Design the blade protector for one rotor of a 38 g toy quadcopter that bumps into walls at up to 1 m/s. Measured from the motor's axis, with x outward and z from the floor, the propeller sweeps a radius of 25 mm between about z = 33.5 and 37.5, and the protector holds on a neck of the foot cover under the motor: a groove from z = 10.1 to 12.6 whose neck runs from x = -3.3 to 3.6 with two flats 7.2 mm apart, its outer corners rounded by 2.8 mm and its inner ones chamfered by 0.45 mm, below an upright tab 4.4 mm wide at its outer side. Above the groove the cover has a radius of 4.7 mm, and behind the neck a wire duct 3.8 mm wide runs down past the groove to z = 8.4. Under the groove a shelf 6 mm wide reaches out to x = 5.7. The protector must stay within 42 mm of the axis and below z = 50, must not turn on the neck, and a child takes it off by pulling outward; 800,000 are made a year.

Weight this far out slows the aircraft's response, so I protect only the outer side, with a bow on two struts, moulded in ABS as one piece. The bow's outer edge is 34.4 mm from the axis, 9.4 mm beyond the blades. It tilts up by 27 degrees to a crest at z = 42.7. The struts leave at 40 degrees to each side, 2.3 mm wide, and taper from 3.3 to 1.9 mm in depth, as the bending moment falls toward the bow.

A C-clip 2.4 mm high fills the groove. Its jaws are drawn 0.1 mm into the flats, and 0.35 mm barbs hook behind them, for a pull-off force that I estimate at 15 N. Two cheeks take the tab between them and stop it from turning.

The bump asks for 19 mJ before the wall meets the blades, so the crest may give no more than 9.4² / (2 x 19) = 2.3 mm/N. Struts 1.6 mm wide and 2.3 to 1.3 mm deep, with a bow 0.9 mm thick, would give an estimated 7.6 mm/N and absorb 5.8 mJ, which is only 0.55 m/s. The stouter struts, with a bow 1.3 mm thick, bring the crest to an estimated 2 mm/N, at which it absorbs 9.4² / (2 x 2) = 22 mJ. They add about 0.33 g to each guard. With these 1.3 g on four guards the aircraft's bump asks for 19.7 mJ, and the guard stops it from up to 1.06 m/s. The target is met, though by an estimate with only 6% of speed to spare.

The struts start inside the clip, so that no notch weakens their roots. There they are cut level with the clip's underside, or they would hang 1 mm below it and run into the cover's shelf.

The part in CadQuery (millimetres):

```python
"""Guard."""

import math
import cadquery as cq

TAB_W = 4.4
SEAT_Z, SEAT_TOP = 10.1, 12.6  # the groove in the foot cover in which the guard sits
SEAT_X, SEAT_Y, SEAT_CORNER = (-3.3, 3.6), 3.6, 2.8  # the neck in that groove, with two flats
CLIP_R, CLIP_FRONT, CLIP_Z, CLIP_TOP = (5.7, 6.5), 5.45, SEAT_Z + 0.05, SEAT_TOP - 0.05  # a C that fills the groove: its radius below and above
CHEEK_L, CHEEK_H = 1.2, 1.2  # two cheeks on the clip take the foot cover's tab between them, so that the guard cannot turn
CLIP_GRIP, CLIP_BARB, CLIP_LEAD = 0.1, 0.35, 25  # each jaw is drawn so far into the neck and hooks behind it at 45 degrees; its lead-in, degrees. It pulls off at 15 N
STRUT_ANGLE, STRUT_W, STRUT_T, KNEE_R = 40, 2.3, (3.3, 2.6, 1.9), 5  # depth at root, knee and bow. The crest gives 2 mm/N
STRUT = [(4.1, CLIP_TOP - 0.3), (29.3, 21.9), (32.7, 39.5)]  # its upper face, from inside the clip: radius, z
BOW_TIP, BOW_HALF, BOW_OUT, BOW_IN, BOW_END = 21.8, 27.1, 34.4, 31.3, 0.7
BOW_Z, BOW_TILT, BOW_T = 36.3, 27, 1.3


def polar(r, degrees):
    return r * math.cos(math.radians(degrees)), r * math.sin(math.radians(degrees))


BOW_PLANE = cq.Plane(
    origin=(BOW_TIP, 0, BOW_Z),
    xDir=(math.cos(math.radians(BOW_TILT)), 0, math.sin(math.radians(BOW_TILT))),
    normal=(-math.sin(math.radians(BOW_TILT)), 0, math.cos(math.radians(BOW_TILT))),
)


def bow_plan(z):
    """The bow from above: a crescent with round tips."""
    dx, dy = polar(BOW_END, 45)
    out, inn, end = (BOW_TIP + dx, BOW_HALF + dy), (BOW_TIP - dx, BOW_HALF - dy), (BOW_TIP - dx, BOW_HALF + dy)
    return (
        cq.Workplane("XY", origin=(0, 0, z))
        .moveTo(out[0], -out[1])
        .threePointArc((BOW_OUT, 0), out)
        .threePointArc(end, inn)
        .threePointArc((BOW_IN, 0), (inn[0], -inn[1]))
        .threePointArc((end[0], -end[1]), (out[0], -out[1]))
        .close()
    )


def strut_line():
    root, knee, top = [cq.Vector(r, z, 0) for r, z in STRUT]
    down, up = (root - knee).normalized(), (top - knee).normalized()
    setback = KNEE_R / math.tan(down.getAngle(up) / 2)
    start, end = knee + down * setback, knee + up * setback
    return (
        cq.Workplane("XZ")
        .moveTo(root.x, root.y)
        .lineTo(start.x, start.y)
        .tangentArcPoint((end.x, end.y), relative=False)
        .lineTo(top.x, top.y)
        .wire()
        .val()
    )


def strut_section(depth):
    top, bottom = STRUT_W / 2, STRUT_W / 2 - depth / math.tan(math.radians(86))
    return (
        cq.Sketch()
        .polygon([(-top, 0), (-bottom, -depth), (bottom, -depth), (top, 0), (-top, 0)])
        .vertices("<Y")
        .fillet(0.55)
        .reset()
        .faces()
        .val()
    )


def make_strut():
    path = strut_line()
    sections = []
    for share, depth in zip((0, 0.6, 1), STRUT_T):
        plane = cq.Plane(origin=path.positionAt(share), xDir=(0, 1, 0), normal=path.tangentAt(share))
        sections.append(strut_section(depth).moved(cq.Location(plane)))
    strut = cq.Workplane(obj=cq.Solid.sweep_multi(sections, path))
    # the root ends level with the clip, above the foot cover's shelf
    shelf = cq.Workplane("XY", origin=(6, 0, CLIP_Z)).rect(12, 2 * STRUT_W).extrude(-2)
    return strut.cut(shelf)


def make_guard():
    rear, front = SEAT_X
    jaw, barb = SEAT_Y - CLIP_GRIP, SEAT_Y - CLIP_GRIP - CLIP_BARB

    below = cq.Workplane(BOW_PLANE).workplane(offset=-BOW_T).rect(100, 100).extrude(-30)
    above = cq.Workplane(BOW_PLANE).rect(100, 100).extrude(30)
    strut = make_strut()
    guard = bow_plan(BOW_Z - 5).extrude(15).cut(below)
    for angle in (-STRUT_ANGLE, STRUT_ANGLE):
        guard = guard.union(strut.rotate((0, 0, 0), (0, 0, 1), angle))
    guard = guard.cut(above)

    clip = (
        cq.Workplane("XY", origin=(CLIP_FRONT - CLIP_R[0], 0, CLIP_Z))
        .circle(CLIP_R[0])
        .workplane(offset=CLIP_TOP - CLIP_Z)
        .center(CLIP_R[0] - CLIP_R[1], 0)
        .circle(CLIP_R[1])
        .loft()
    )
    cheeks = (
        cq.Workplane("XY", origin=(0, 0, CLIP_TOP - 1))
        .pushPoints([(CLIP_FRONT - CHEEK_L / 2, side * (TAB_W / 2 + 0.55)) for side in (-1, 1)])
        .rect(CHEEK_L, 1)
        .extrude(1 + CHEEK_H)
    )

    crest, lead = rear - 0.2, 1
    tip = (crest - lead, barb + lead * math.tan(math.radians(CLIP_LEAD)))
    half = [(front + 0.03, SEAT_Y + 0.05), (rear + CLIP_BARB + CLIP_GRIP, jaw), (rear + CLIP_GRIP, barb), (crest, barb), tip, (tip[0], CLIP_R[1]), (-2 * CLIP_R[1], CLIP_R[1])]
    outline = half + [(x, -y) for x, y in half[::-1]]
    mouth = cq.Sketch().polygon(outline + outline[:1]).vertices(">X").fillet(SEAT_CORNER).reset()
    opening = cq.Workplane("XY", origin=(0, 0, CLIP_Z)).placeSketch(mouth).extrude(CLIP_TOP - CLIP_Z + 0.5)

    return guard.union(clip).union(cheeks).cut(opening)


result = make_guard()
```
